Two AA cells (up to 14.5 x 50.5 mm) and a 5 x 20 mm fuse ride in this module of a child's snap-together car, 50,000 a year. Take the top face midway between its two press studs as datum, x forward: the studs sit at y = ±28 with 2.5 mm rivets that clamp 1.8 mm including a 0.3 mm terminal, and the deck it stands on is 7 mm down and reaches 22 mm to each side. Other modules cover the sides up to x = 9, and at this module's height the front wheels begin at x = 48. Contact plates 0.4 mm thick, 10 mm wide for one cell and 25.6 for both, stand 12 mm high at the cells' ends, and springs push with up to 7 N; wires run underneath behind a welded 1.2 mm cover. For each cell a plate has a tail 2.4 mm wide, which goes through the floor and is folded over under it. The fuse's two clips are held by 2.5 mm eyelets that grip 2.5 mm, of which clip and terminal take 0.3 mm each. The right clip is wired straight to the cells' plus; the left stud is minus, and the module on it repeats that stud 7 mm higher, with its top 11.1 mm up. Cells go in and out by finger, and no flat metal object may bridge plus and minus.

From x = 9 to 48 the full width is free, so the two cells lie across the car, 15.6 mm apart, in a well 34.2 x 61.8 mm, with the fuse behind them. The body is an ABS tray with a 1.5 mm top, which leaves 0.3 mm of the rivets' grip for the terminals. A ledge with a 0.3 mm ridge takes the welded cover.

The cells' weight hangs well ahead of the studs, so two ribs at x = 40 reach down to the deck and stop the holder tipping.

Each cell rests on saddles of 14.5 mm diameter and clicks through a 13.9 mm opening between a divider and two lips. Windows in the floor let the mould form the undersides of the lips without slides. Gaps in the long walls, 27 mm wide at the floor and 37 at the top, let fingers in. Without marks nothing would show which way round the cells go, so a plus and a minus 5 mm long are raised 0.3 mm from the floor under each cell, with plus to the left for the rear cell and to the right for the front one. They lie 13 mm from the middle, since further out the springs, 11 mm long without a cell, would hide each minus. The cells lie 0.45 mm above the floor and clear the marks by 0.15 mm.

The plates stand in slotted guides 13 mm high. The divider also rises to 13 mm between plus and minus, 1 mm above the plates, so a flat object rests on plastic.

The fuse needs a hood: without one its caps lie bare, 6.2 mm up, and a metal strip 35 mm long reaches from the right one to the minus stud on the left-hand module and shorts the cells past the fuse. The hood is a piece of its own and is asked of its designer; the car isn't to be sold without it. It is of PP 1 mm thick, 25.7 x 9.7 mm and 8 mm high, with a slot 3.4 mm wide and 1.2 mm high in each end, 1.6 mm above its foot.

The slots click over beads on the outside of the fuse's end walls. The hood has 0.2 mm of play along the fuse, so the beads stand out 0.4 mm: pushed to one end, the hood still holds by 0.2 mm at the other, where a 0.3 mm bead would leave 0.1. Pressed straight on, its ends spring out 0.3 mm over a span of 7.7, a strain of up to 12 x 0.3 x 1 / 7.7² = 6%, which PP bears and ABS doesn't. Under each bead the floor has a window, as under the lips, so that the mould can form it without slides. The hood fills the rear finger gap, so the front cell comes out first, to make room for a finger at the rear one.

The part in CadQuery (millimetres):

```python
"""Battery holder."""

import cadquery as cq
from math import radians, tan

PITCH = 28  # stud to stud
LAYER = 7  # top face to top face of stacked modules
WALL = 1.5  # of the modules
DRAFT = 1
FIT_DRAFT = 0.5
ROOT_R = 0.5  # inside corners of mouldings
STRIP_T = 0.3  # conductors
RIVET_HOLE = 2.6
EYELET_GRIP = 2.5
HOLDER_X0, HOLDER_X1, HOLDER_W, HOLDER_H, HOLDER_R = -11, 47, 71.5, 6, 5.5
SKIRT_T = 1.8
COVER_T = 1.2
LEDGE = 0.8
DIRECTOR_W, DIRECTOR_H = 0.4, 0.3  # ridge for a cover's ultrasonic weld: the cover is laid on it, and sinks flush with the skirt as it melts
WELL_X, WELL_L, WELL_W, WELL_H, WELL_T = 28.3, 34.2, 61.8, 14, 2
GAP_FOOT, GAP_TOP, GAP_R = 27, 37, 3  # finger gaps in the well's long walls
CELL_D = 14.3
CELL_PITCH, CELL_Z = 15.6, 7.6
CELL_XS = (WELL_X - CELL_PITCH / 2, WELL_X + CELL_PITCH / 2)
MARK_Y, MARK_L, MARK_W, MARK_H = 13, 5, 1, 0.3  # plus and minus on the floor, clear of the free springs and under the cells
SADDLE_Y, SADDLE_W, SADDLE_H, SADDLE_D, RIB_T = 17.5, 25, 5, 14.5, 1.1
DIVIDER_T, DIVIDER_H, DIVIDER_YS = 1.2, 11, (16, 22, 26)  # between the cells: its inner end, where it rises, and its end at the bridge
LIP_Y, LIP_W, LIP_Z, LIP_OPEN, LIP_WINDOW = 20, 3, 10.5, 13.9, 2.2  # lips over the cells' axes, the way in between lip and divider, the window under each
CONTACT_W = 10
CONTACT_T = 0.4
CONTACT_Y = WELL_W / 2 - WELL_T - 0.3  # the contacts' backs
TAIL_W = 2.4
TAIL_SLOT, ANVIL_H, ANVIL_W = 1.2, 1, 1.2  # a tail is folded over a rib, so that its end stands clear of the floor for soldering
GUIDE_H, GUIDE_LAP, GUIDE_LIP, GUIDE_SLOT, GUIDE_PLAY = 13, 1, 1, 0.6, 0.2
FUSE_X = 7.5
FUSE_L = 20
FUSE_CAP_L = 5
FUSE_CLIP_Y = (FUSE_L - FUSE_CAP_L) / 2
FUSE_WALL_H, FUSE_WALL_L = 4.5, 7.5
BEAD_H, BEAD_Z, BEAD_W, BEAD_WINDOW = 0.4, 2, 3, 1.2  # beads that the fuse's hood clicks over: how far they stand out, their crest's height, their length, the window under each
FUSE_PAD = EYELET_GRIP - WALL - 2 * STRIP_T  # under the floor, to fill the eyelet's grip
APRON_RIBS = ((7.5, 6), (2.5, 9.5), (-2.5, 6), (-7.5, 9.5))  # y, length
APRON_RIB_X, APRON_RIB_H = -2.5, 0.3
FOOT_X, FOOT_Y, FOOT_L, FOOT_T = 40, 10, 7, 1.2  # two ribs that reach through the cover and stand on the deck
EYE_D = 6
SIDES = (-1, 1)


def lean(height, angle=DRAFT):
    """How far a drafted wall leans in over its height."""
    return height * tan(radians(angle))


def pockets(places, length, width, height, angle=DRAFT):
    """Room for rectangles on the floor; it widens as it goes up."""
    spread = 2 * lean(height, angle)
    return (
        cq.Workplane("XY", origin=(0, 0, height))
        .pushPoints(places)
        .rect(length + spread, width + spread)
        .extrude(-height, taper=angle)
    )


def holder_outline(z, inset=0.0):
    return (
        cq.Workplane("XY", origin=((HOLDER_X0 + HOLDER_X1) / 2, 0, z))
        .rect(HOLDER_X1 - HOLDER_X0 - 2 * HOLDER_R, HOLDER_W - 2 * HOLDER_R)
        .offset2D(HOLDER_R - inset)
    )


def tray(outline, height, wall, edge, ledge=0.0):
    """A module's body, open below; the ledge seats its cover."""
    part = outline(-height).extrude(height, taper=DRAFT).faces(">Z").edges().fillet(edge)
    room = outline(-height, wall).extrude(height - WALL, taper=DRAFT).faces(">Z").edges().fillet(ROOT_R)
    part = part.cut(room)
    if ledge:
        part = part.cut(outline(-height, wall - ledge).extrude(COVER_T))
        # the weld's energy director
        seat = COVER_T - height
        director = outline(seat, wall - 0.05 - DIRECTOR_W).extrude(-DIRECTOR_H, taper=25)
        inside = outline(seat - DIRECTOR_H, wall - 0.05 - lean(DIRECTOR_H, 25)).extrude(DIRECTOR_H, taper=25)
        part = part.union(director.cut(inside))
    return part


def lip_places():
    """On the floor of the holder's well, x outward to the long wall."""
    return [cq.Location((WELL_X, s * LIP_Y, 0), (0, 0, 1), turn) for s in SIDES for turn in (0, 180)]


def lip_window():
    """The room under a cell's lip, down through the floor"""
    wall, crest = WELL_L / 2 - WELL_T + lean(LIP_Z), DIVIDER_T / 2 - lean(LIP_Z, FIT_DRAFT) + LIP_OPEN
    heel, foot = LIP_Z + crest - wall, wall + lean(LIP_Z + WALL, FIT_DRAFT)
    side = LIP_W / 2 + lean(LIP_Z + WALL, 3)
    ends = (
        cq.Workplane("YZ")
        .polyline([(-side, -WALL), (side, -WALL), (LIP_W / 2, LIP_Z), (-LIP_W / 2, LIP_Z)])
        .close()
        .extrude(WELL_L)
    )
    return (
        cq.Workplane("XZ", origin=(0, LIP_W, 0))
        .polyline([(foot - LIP_WINDOW, -WALL), (foot, -WALL), (wall, heel), (crest, LIP_Z), (crest - 0.2, LIP_Z)])
        .close()
        .extrude(2 * LIP_W)
        .intersect(ends)
    )


def cell_lip():
    """It leans over the cell, which clicks in between it and the divider"""
    wall, crest = WELL_L / 2 - WELL_T + lean(WELL_H), DIVIDER_T / 2 - lean(LIP_Z, FIT_DRAFT) + LIP_OPEN
    return (
        cq.Workplane("XZ", origin=(0, LIP_W / 2, 0))
        .polyline([(crest, LIP_Z), (wall, LIP_Z + crest - wall), (wall, GUIDE_H), (crest, DIVIDER_H)])
        .close()
        .extrude(LIP_W)
    )


def bead_places():
    """At the foot of the fuse's end walls, x outward from their outer faces."""
    face = FUSE_L / 2 + RIB_T + (RIB_T + 0.2) / 2
    return [cq.Location((FUSE_X, s * face, 0), (0, 0, 1), 90 * s) for s in SIDES]


def hood_bead():
    """The fuse's hood clicks over it; its root is sunk in the wall"""
    return (
        cq.Workplane("XZ", origin=(0, BEAD_W / 2, 0))
        .polyline([(-0.5, BEAD_Z - BEAD_H - 0.5), (BEAD_H, BEAD_Z), (-0.5, BEAD_Z + 2 * (BEAD_H + 0.5))])
        .close()
        .extrude(BEAD_W)
    )


def bead_window():
    """The room under a bead, down through the floor"""
    heel = BEAD_Z - BEAD_H - 0.1
    foot = -0.1 - lean(heel + WALL, FIT_DRAFT)
    side = BEAD_W / 2 + lean(BEAD_Z + WALL, 3)
    ends = (
        cq.Workplane("YZ", origin=(-2 * BEAD_WINDOW, 0, 0))
        .polyline([(-side, -WALL), (side, -WALL), (BEAD_W / 2, BEAD_Z), (-BEAD_W / 2, BEAD_Z)])
        .close()
        .extrude(4 * BEAD_WINDOW)
    )
    return (
        cq.Workplane("XZ", origin=(0, BEAD_W, 0))
        .polyline([(foot, -WALL), (foot + BEAD_WINDOW, -WALL), (BEAD_H, BEAD_Z), (-0.1, heel)])
        .close()
        .extrude(2 * BEAD_W)
        .intersect(ends)
    )


wall_x, wall_y = WELL_L / 2 - WELL_T, WELL_W / 2 - WELL_T
holder = tray(holder_outline, HOLDER_H, SKIRT_T, 0.8, LEDGE)

half = [(GAP_FOOT / 2, 0), (GAP_TOP / 2, WELL_H), (GAP_TOP / 2 + GAP_R, WELL_H), (GAP_TOP / 2 + GAP_R, WELL_H + 1)]
gap = (
    cq.Workplane("YZ")
    .polyline(half + [(-u, v) for u, v in half[::-1]])
    .close()
    .extrude(2 * WELL_L)
    .edges("|X")
    .filter(lambda e: abs(abs(e.Center().y) - GAP_TOP / 2) < 0.01)
    .fillet(GAP_R)
)
well = (
    cq.Workplane("XY", origin=(WELL_X, 0, 0))
    .rect(WELL_L - 2 * 0.8, WELL_W - 2 * 0.8)
    .offset2D(0.8)
    .extrude(WELL_H, taper=DRAFT)
    .cut(pockets([(WELL_X, 0)], 2 * wall_x, 2 * wall_y, WELL_H))
    .cut(gap)
)
holder = holder.union(well)

# saddles for the largest IEC LR6 cell
cells = (
    cq.Workplane("XZ", origin=(0, WELL_W / 2, 0))
    .pushPoints([(x, CELL_Z + (SADDLE_D - CELL_D) / 2) for x in CELL_XS])
    .circle(SADDLE_D / 2)
    .extrude(WELL_W)
)
saddles = (
    cq.Workplane("XY")
    .pushPoints([(WELL_X, s * SADDLE_Y) for s in SIDES])
    .rect(SADDLE_W, RIB_T + 0.2)
    .extrude(SADDLE_H, taper=DRAFT)
    .cut(cells)
)
holder = holder.union(saddles)

# slotted guides for the contacts
reach = wall_y + 0.6 - (CONTACT_Y - GUIDE_SLOT - GUIDE_LIP)
edge = (CONTACT_W + GUIDE_PLAY + GUIDE_LIP - GUIDE_LAP) / 2
guides = (
    cq.Workplane("XY")
    .pushPoints(
        [(x + s * edge, wall_y + 0.6 - reach / 2) for x in CELL_XS for s in SIDES]
        + [(x + s * edge, reach / 2 - wall_y - 0.6) for x, s in zip(CELL_XS, SIDES)]
    )
    .rect(GUIDE_LIP + GUIDE_LAP, reach)
    .extrude(GUIDE_H, taper=FIT_DRAFT)
    .cut(pockets([(x, CONTACT_Y - GUIDE_SLOT / 2) for x in CELL_XS], CONTACT_W + GUIDE_PLAY, GUIDE_SLOT, GUIDE_H, FIT_DRAFT))
    .cut(pockets([(WELL_X, GUIDE_SLOT / 2 - CONTACT_Y)], CELL_PITCH + CONTACT_W + GUIDE_PLAY, GUIDE_SLOT, GUIDE_H, FIT_DRAFT))
)
holder = holder.union(guides)

# the divider; between the pack's plus and minus it rises above both contacts
start, rise, end = DIVIDER_YS
divider = (
    cq.Workplane("YZ", origin=(WELL_X - DIVIDER_T, 0, 0))
    .polyline([(start, 0), (wall_y + 0.6, 0), (wall_y + 0.6, GUIDE_H), (rise + GUIDE_H - DIVIDER_H, GUIDE_H), (rise, DIVIDER_H), (start + lean(DIVIDER_H), DIVIDER_H)])
    .close()
    .polyline([(-end, 0), (-start, 0), (-start - lean(DIVIDER_H), DIVIDER_H), (lean(DIVIDER_H) - end, DIVIDER_H)])
    .close()
    .extrude(2 * DIVIDER_T)
    .intersect(cq.Workplane("XY", origin=(WELL_X, 0, 0)).rect(DIVIDER_T, WELL_W).extrude(GUIDE_H, taper=FIT_DRAFT))
)
holder = holder.union(divider)

for place in lip_places():
    holder = holder.union(cq.Workplane(obj=cell_lip().val().moved(place)))
    holder = holder.cut(cq.Workplane(obj=lip_window().val().moved(place)))

# feet
holder = holder.union(
    cq.Workplane("XY", origin=(0, 0, -WALL))
    .pushPoints([(FOOT_X, s * FOOT_Y) for s in SIDES])
    .slot2D(FOOT_L, FOOT_T, 90)
    .extrude(WALL - LAYER, taper=DRAFT)
)

# the ribs that the contacts' tails are folded over
holder = holder.union(
    cq.Workplane("XY", origin=(0, 0, -WALL))
    .pushPoints([(x, s * (CONTACT_Y - CONTACT_T - (TAIL_SLOT + ANVIL_W) / 2)) for x in CELL_XS for s in SIDES])
    .rect(TAIL_W + 0.6, ANVIL_W)
    .extrude(-ANVIL_H, taper=DRAFT)
)

# walls at the fuse's ends
holder = holder.union(
    cq.Workplane("XY")
    .pushPoints([(FUSE_X, s * (FUSE_L / 2 + RIB_T)) for s in SIDES])
    .rect(FUSE_WALL_L, RIB_T + 0.2)
    .extrude(FUSE_WALL_H, taper=DRAFT)
)
for place in bead_places():
    holder = holder.union(cq.Workplane(obj=hood_bead().val().moved(place)))
    holder = holder.cut(cq.Workplane(obj=bead_window().val().moved(place)))

# a minus toward both ends of each cell
holder = holder.union(
    cq.Workplane("XY")
    .pushPoints([(x, s * MARK_Y) for x in CELL_XS for s in SIDES])
    .rect(MARK_W, MARK_L)
    .extrude(MARK_H, taper=DRAFT)
)
# and the stroke that makes it a plus: left for the rear cell, right for the front one
holder = holder.union(
    cq.Workplane("XY")
    .pushPoints([(x, -s * MARK_Y) for x, s in zip(CELL_XS, SIDES)])
    .rect(MARK_L, MARK_W)
    .extrude(MARK_H, taper=DRAFT)
)

for y, length in APRON_RIBS:
    holder = holder.union(
        cq.Workplane("XY", origin=(APRON_RIB_X, y, 0)).rect(length, RIB_T).extrude(APRON_RIB_H, taper=20)
    )

# pads for the fuse clips' eyelets
for s in SIDES:
    pad = cq.Solid.makeCone(EYE_D / 2, EYE_D / 2 + FUSE_PAD, FUSE_PAD, pnt=cq.Vector(FUSE_X, s * FUSE_CLIP_Y, -WALL - FUSE_PAD))
    holder = holder.union(cq.Workplane(obj=pad))

holder = holder.cut(
    cq.Workplane("XY")
    .pushPoints([(0, s * PITCH) for s in SIDES] + [(FUSE_X, s * FUSE_CLIP_Y) for s in SIDES])
    .circle(RIVET_HOLE / 2)
    .extrude(-WALL - FUSE_PAD)
)
# for the contacts' tails
holder = holder.cut(
    cq.Workplane("XY")
    .pushPoints([(x, s * (CONTACT_Y - CONTACT_T)) for x in CELL_XS for s in SIDES])
    .rect(TAIL_W + 0.6, TAIL_SLOT)
    .extrude(-WALL - FUSE_PAD)
)

result = holder
```
